- Rear left upright of a robot's tower, one of four. The tower carries a canopy with a picking arm that slides from side to side.
- Datum: the post's foot, on a 6 mm plate; heights are measured from there.
- A roof boom, 40 mm wide, rests on its top at 1,423 mm. Its middle lies 7 mm inward of the post's.
- Cross ties, 40 mm high, meet its inner side with their middles at 266 and 459 mm.
- Three things are screwed on with M5: a rear panel at 309, 859 and 1,389 mm, a side panel at 39, 689 and 1,359 mm, and an electrical plate on the front at 724 and 1,314 mm. All lie on the post's middle line.
- The panels come off for service, from outside.
- When the sliding arm stops hard, it pushes the canopy sideways with 260 N, well ahead of the tower. That puts up to 95 N sideways on this post's top.
- Humid air; 60 a year.

The side push governs. This post takes 95 N, and its longest free length is 944 mm, from the upper tie to the roof. Held at both ends, it bends with 95 N x 944 mm / 2 = 45 N m. A 40 x 40 x 2 hollow section with its rounded corners has 3,470 mm³, so the stress is 13 MPa, and up to three times that at the edge of a screw hole. The boom misses the post's outer wall, so at the top only the other three walls are welded to it; they have about 830 mm³ there, which makes 55 MPa. S235 yields at 235 MPa. Stiffness matters more than strength: the top moves about 0.5 mm at such a stop, and somewhat more as the ties give.

S235 section is cheap to saw and weld, and its flat faces take the panels directly. It is cut to 1,423 mm.

Three faces have holes for M5 rivet nuts: three at the rear, three outside and two in front. Two millimetres of wall would give a tapped M5 thread little hold, and these screws are undone at every service. The nuts' heads are countersunk, so the panels lie flat. The holes are drilled after the frame is welded, so weld distortion doesn't shift them.

The part in build123d (millimetres):

```python
"""Left back post."""

from build123d import *

LENGTH = 2740
MIDDLE = LENGTH / 2
TUBE = 40
TUBE_WALL = 2
SIDE = 355  # outer face of the side posts
FRAME_TOP, DECK_T = 382, 3
DECK = FRAME_TOP + DECK_T
DECK_SPLIT = 1300
SILL_X = 200
SILL_Z = 136
SILL_H = 60
SILL_TOP = SILL_Z + SILL_H
DECK_RAIL_X = SIDE - 1.5 * TUBE
POST_FOOT, HANGER_FOOT, HANGER_X = 130, 116, 143
SKIRT_SCREWS_Z, BAND_SCREW_Z, LAP = (150, 250), 340, 10
NOSE_LOW_Z, NOSE_HIGH_Z = 136, 245
BUMPER_Z = 320
DECK_SCREWS_Y = (60, 320, 450, 800, 1280, 1320, 1850, 2380, 2680)
BATTERY_Y = 850
RUNNER_SCREWS_X = (-280, -140, 0, 140, 280)
POWER_TRAY, POWER_Y, POWER_T = (706, 316, 137), 440, 2  # deck and skirts close it
TOWER_X = 315
TOWER_FRONT = 545
TOWER_TOP = 1814
FOOT_T = 6
PANEL_T = 2
TOWER_SIDE = TOWER_X + TUBE / 2
SOFFIT_Z = TOWER_TOP - PANEL_T
FACE_SCREWS_Z, BROW_SCREWS_Z, SIDE_SCREWS_Z, BACK_SCREWS_Z = (700, 1150, 1580), (1660, 1780), (430, 1080, 1750), (700, 1250, 1780)
TRIM_T, TRIM_NOSE = 3, 400
TRIM = [(TOWER_SIDE + TRIM_T, TOWER_FRONT - 1), (TOWER_SIDE + TRIM_T, 460), (322, TRIM_NOSE), (288, TRIM_NOSE), (255, 521)]
EYE_BRACKET_Z = 1044
EYE_ALONG = 42
CONTROL_Z, CONTROL_H, CONTROL_T = 1090, 640, 2
TRIM_SCREW = (305, DECK + 25)
BOOM_H = 60
SOFFIT_SCREWS_Y = (110, 380)
TRAY_Y = (70, 530)
NOSE_BLOCK_Y = 46
LANE_X = 201
LANE_W = 50
CHEEK_T = 4
SHAFT_Y = 140
IDLER_Y = 2600
STANDS_Y = (760, MIDDLE, 1980)
BEAM_SCREWS = (75, 110)
GUIDE_X = LANE_X + LANE_W / 2 + CHEEK_T
STACKS_Y = (1400, 1850, 2300)
PORTALS_Y = (1190, 2510)
PORTAL_Z = 735
STACK_X = 226
STORE_TUBE = 30
STORE_RAIL_H = 50
TOP_TUBE = 20
STORE_GUARD_X = DECK_RAIL_X + STORE_TUBE / 2
STORE_GUARD_T = 1
POWER_UNITS = {"Main fuse": ("sealed fuse holder with an 80 A fuse and a 20 A charging fuse, IP67", (60, 60, 35), 200, "black plastic", (-275, 70)),
               "Contactor": ("sealed DC safety contactor 24 V, 100 A, with mirror contact, IP67", (60, 70, 50), 450, "black plastic", (200, -67), (290, -67)),
               "Precharge unit": ("precharge unit 24 V, 4.7 ohm 50 W behind a relay of its own, IP67", (70, 60, 30), 150, "aluminium", (290, 70)),
               "Bus bar": ("two-pole distribution block 100 A, with a switched section and blade fuses, IP67", (200, 60, 40), 500, "black plastic", (-60, 70)),
               "Arm converter": ("DC-DC converter 24 V to 48 V, 20 A, IP67", (130, 110, 50), 1300, "aluminium", (60, -67)),
               "Logic converter": ("DC-DC converter 24 V to 12 V, 10 A, with fused 24 V outlets, IP67", (90, 60, 32), 300, "aluminium", (120, 70)),
               "Rail driver": ("two-axis servo driver 24 V, 20 A, 45 A peak, with brake outputs and STO, IP67", (120, 110, 45), 650, "black paint", (-100, -67)),
               "Floor driver": ("two-axis servo driver 24 V, 15 A, 30 A peak, with brake outputs and STO, IP67", (90, 110, 45), 450, "black paint", (-280, -67))}
CONTROL_UNITS = {"Computer": ("fanless vision computer with graphics module, 12 V, 60 W", (210, 150, 70), 2600, "dark grey paint", (-140, 220)),
                 "Arm controller": ("DC-fed motion controller for six joints, 48 V, with brake chopper and an electronic fuse of 10 A, 20 A peak", (200, 120, 55), 1300, "light grey paint", (140, 220)),
                 "Router": ("wireless router and Ethernet switch, 12 V", (110, 80, 30), 300, "black paint", (-190, 30)),
                 "Safety relay": ("two-channel configurable safety relay 24 V, with inputs for stops, edges, scanners and rail sensors, and four safe outputs", (90, 100, 110), 420, "yellow plastic", (-20, 30)),
                 "Axis driver": ("three-axis servo and stepper driver 24 V, 6 A, 18 A peak, with brake output and STO", (150, 100, 45), 700, "black paint", (160, 30)),
                 "Store driver": ("nine-channel DC motor driver 24 V, 5 A, with current limit and position inputs", (170, 100, 35), 500, "black paint", (150, -170)),
                 "Signal module": ("CAN input and output module 24 V, 16 in, 8 out, with load cell input", (150, 90, 40), 300, "light grey plastic", (-150, -170))}
RIVET_NUT = {4: (6, 6.9, 8.5, 4.5), 5: (7, 7.9, 10, 5.5), 6: (9, 9.9, 12, 6.5)}  # countersunk: hole, head, length as set, thread's length
NUTS = {}  # the rivet nuts of each thin-walled piece: thread, the way their heads look, places
X, Y, Z = Vector(1, 0, 0), Vector(0, 1, 0), Vector(0, 0, 1)
STANDING = (Align.CENTER, Align.CENTER, Align.MIN)
CUT, BOTH = Mode.SUBTRACT, (-1, 1)


def at(point, z=Z, x=None):
    return Plane(point, x_dir=x, z_dir=z).location


def rod(d, length, way, points, mode=Mode.ADD):
    with Locations(*[at(p, way) for p in points]):
        Cylinder(d / 2, length, align=STANDING, mode=mode)


def drill(d, depth, way, points):
    rod(d, depth, way, points, CUT)


def nut_holes(piece):
    for d, out, points in NUTS[piece]:
        hole, head = RIVET_NUT[d][:2]
        drill(hole, 5, -out, points)
        with Locations(*[at(p, -out) for p in points]):
            Cone(head / 2, hole / 2, (head - hole) / 2, align=STANDING, mode=CUT)


def rounded(width, height, radius, plane=Plane.XY, middle=(0, 0)):
    with BuildSketch(plane) as sketch:
        with Locations(middle):
            RectangleRounded(width, height, radius)
    return sketch.sketch


def box_tube(w, h, wall, start, end, plane):
    """Cold-formed hollow section along the plane's normal."""
    extrude(rounded(w, h, 2 * wall, plane.offset(start)), end - start, dir=plane.z_dir)
    extrude(rounded(w - 2 * wall, h - 2 * wall, wall, plane.offset(start)), end - start, dir=plane.z_dir, mode=CUT)


ALONG_Z = Plane.XY
BATTERY_SCREWS = [(-SILL_X - TUBE / 2, BATTERY_Y + s * 60, SILL_Z + SILL_H / 2) for s in BOTH]
POWER_SCREWS_Y = [POWER_Y + s * (POWER_TRAY[1] / 2 - 20) for s in BOTH]
NUTS["Sill"] = [(6, Z, [(0, y, SILL_H / 2) for y in (*POWER_SCREWS_Y, *(y + s * 25 for y in STACKS_Y for s in BOTH))]), (6, -Z, [(0, MIDDLE, -SILL_H / 2)]),
                (6, -X, [(-TUBE / 2, y, 0) for _, y, _ in BATTERY_SCREWS])]
NUTS["Bay tube"] = [(5, Y, [(x, TUBE / 2, 0) for x in RUNNER_SCREWS_X])]
NUTS["Deck rail"] = [(5, Z, [(0, y, TUBE / 2) for y in DECK_SCREWS_Y])]
NUTS["End tube"] = [(5, -Y, [(s * HANGER_X, -TUBE / 2, 0) for s in BOTH])]
NUTS["Side post"] = [(5, X, [(TUBE / 2, 0, z - POST_FOOT) for z in (*SKIRT_SCREWS_Z, BAND_SCREW_Z)])]
NUTS["Seam post"] = [(5, X, [(TUBE / 2, s * LAP, z - POST_FOOT) for z in (*SKIRT_SCREWS_Z, BAND_SCREW_Z) for s in BOTH])]
NUTS["Corner post"] = [(5, -Y, [(0, -TUBE / 2, z - SILL_TOP - TUBE) for z in (NOSE_HIGH_Z, BUMPER_Z)])]
NUTS["Skirt hanger"] = [(5, -Y, [(0, -TUBE / 2, NOSE_LOW_Z - HANGER_FOOT)])]
CHEEK_FOOT, FOOT_SCREWS = 18, (45, 90)
CHEEKS = [(s * LANE_X + k * LANE_W / 2, k, y, back) for s in BOTH for k in BOTH for y, back in ((SHAFT_Y, 1), (IDLER_Y, -1))]
CHEEK_SCREWS = [(x + k * (CHEEK_T + CHEEK_FOOT), y + back * along) for x, k, y, back in CHEEKS for along in FOOT_SCREWS]
STAND_SCREWS = [(s * (GUIDE_X + CHEEK_FOOT), y) for s in BOTH for y in STANDS_Y]
TRAY_SCREWS = [(s * 80, y) for s in BOTH for y in (TRAY_Y[0] + 25, TRAY_Y[1] - 25)]
LAMP_BLOCK_SCREWS = [(s * 48, NOSE_BLOCK_Y) for s in BOTH]
STORE_SCREWS_Y, GUARD_FOOT_X = (1320, 1850, 2380), STORE_GUARD_X + 13
GUARD_FEET = [(s * GUARD_FOOT_X, y) for s in BOTH for y in STORE_SCREWS_Y]
DECK_NUTS = [(x, y, DECK_T) for x, y in (*CHEEK_SCREWS, *STAND_SCREWS, *TRAY_SCREWS, *LAMP_BLOCK_SCREWS, *GUARD_FEET)]
NUTS["Front deck"] = [(5, Z, [p for p in DECK_NUTS if p[1] < DECK_SPLIT])]
NUTS["Rear deck"] = [(5, Z, [p for p in DECK_NUTS if p[1] > DECK_SPLIT])]


def unit_screws(units, z):
    return [(x + s * (size[0] / 2 + 7), y, z) for _, size, _, _, *places in units.values() for x, y in places for s in BOTH]


NUTS["Power tray"] = [(4, Z, unit_screws(POWER_UNITS, POWER_T))]
TOWER_FOOT = DECK + FOOT_T
CONTROL_SCREWS_Z = (CONTROL_Z + 25, CONTROL_Z + CONTROL_H - 25)


def post_nuts(out, heights, across=(0,)):
    return 5, out, [out * (TUBE / 2) + Z.cross(out) * a + Z * (z - TOWER_FOOT) for a in across for z in heights]


for hand, outward in (("Left", -X), ("Right", X)):
    NUTS[f"{hand} front post"] = [post_nuts(-Y, (*FACE_SCREWS_Z, *BROW_SCREWS_Z)), post_nuts(outward, SIDE_SCREWS_Z, (-LAP, LAP))]
    NUTS[f"{hand} back post"] = [post_nuts(-Y, CONTROL_SCREWS_Z), post_nuts(Y, BACK_SCREWS_Z), post_nuts(outward, SIDE_SCREWS_Z)]
NUTS["Boom"] = [(5, -Z, [(0, y, -BOOM_H / 2) for y in SOFFIT_SCREWS_Y])]
FLOOR_SCREWS_X = (-200, 0, 200)
NUTS["Floor tie"] = [(5, Y, [(x, TUBE / 2, 0) for x in FLOOR_SCREWS_X])]
BEVEL = (Vector(TRIM[-1]) - Vector(TRIM[-2])).normalized()
EYE_SEAT = Vector(TRIM[-2]) + BEVEL * EYE_ALONG
EYE_SCREWS_Z = (EYE_BRACKET_Z + 20, EYE_BRACKET_Z + 70)
TRIM_FOOT, TRIM_TOP = DECK + 1, SOFFIT_Z - 1
TRIM_MIDDLE = (TRIM_FOOT + TRIM_TOP) / 2
for hand, up in (("Left", -Z), ("Right", Z)):
    NUTS[f"{hand} trim"] = [(4, Z.cross(BEVEL), [EYE_SEAT + up * (z - TRIM_MIDDLE) for z in EYE_SCREWS_Z])]
NUTS["Trim foot"] = [(4, -Y, [(0, 0, TRIM_SCREW[1] - DECK)])]
NUTS["Control plate"] = [(4, Z, unit_screws(CONTROL_UNITS, CONTROL_T))]
BEAM_ENDS_Y = [*(SHAFT_Y + a for a in BEAM_SCREWS), *(IDLER_Y - a for a in BEAM_SCREWS)]
NUTS["Conveyor beam"] = [(5, s * X, [(s * LANE_W / 2, y - MIDDLE, 0) for y in ys]) for s, ys in ((-1, BEAM_ENDS_Y), (1, (*BEAM_ENDS_Y, *STANDS_Y)))]
STORE_RAIL_Z = PORTAL_Z + STORE_TUBE
STORE_L = PORTALS_Y[1] - PORTALS_Y[0] + STORE_TUBE
STORE_MIDDLE = sum(PORTALS_Y) / 2
STORE_RAIL_TOP, LEG_L, LEG_SCREWS_Z, LEDGE_SCREWS_X = STORE_RAIL_Z + STORE_RAIL_H, STORE_RAIL_Z - TOWER_FOOT, (440, 700), (STACK_X + 13, STACK_X + 40)
STORE_SCREWS, LID_SCREWS = [y - STORE_MIDDLE for y in STORE_SCREWS_Y], [s * (STORE_L / 2 - 25) for s in BOTH]  # from the store's middle
NUTS["Store leg"] = [(5, Z, [(z - TOWER_FOOT - LEG_L / 2, 0, STORE_TUBE / 2) for z in LEG_SCREWS_Z])]
NUTS["Store rail"] = [(5, Z, [(y, STACK_X + STORE_TUBE / 2 - LEDGE_SCREWS_X[0], STORE_RAIL_H / 2) for y in (*STORE_SCREWS, *LID_SCREWS)])]
NUTS["Store guard"] = [(5, Z, [(LEDGE_SCREWS_X[1], y, STORE_RAIL_TOP + STORE_GUARD_T - DECK) for y in STORE_SCREWS])]
NUTS["Top rail"] = [(5, Z, [(y, 0, TOP_TUBE / 2) for y in STORE_SCREWS])]
piece = "Left back post"
length = TOWER_TOP - TOWER_FOOT
wall = TUBE_WALL

with BuildPart() as part:
    box_tube(TUBE, TUBE, wall, 0, length, ALONG_Z)
    nut_holes(piece)

result = part.part
```
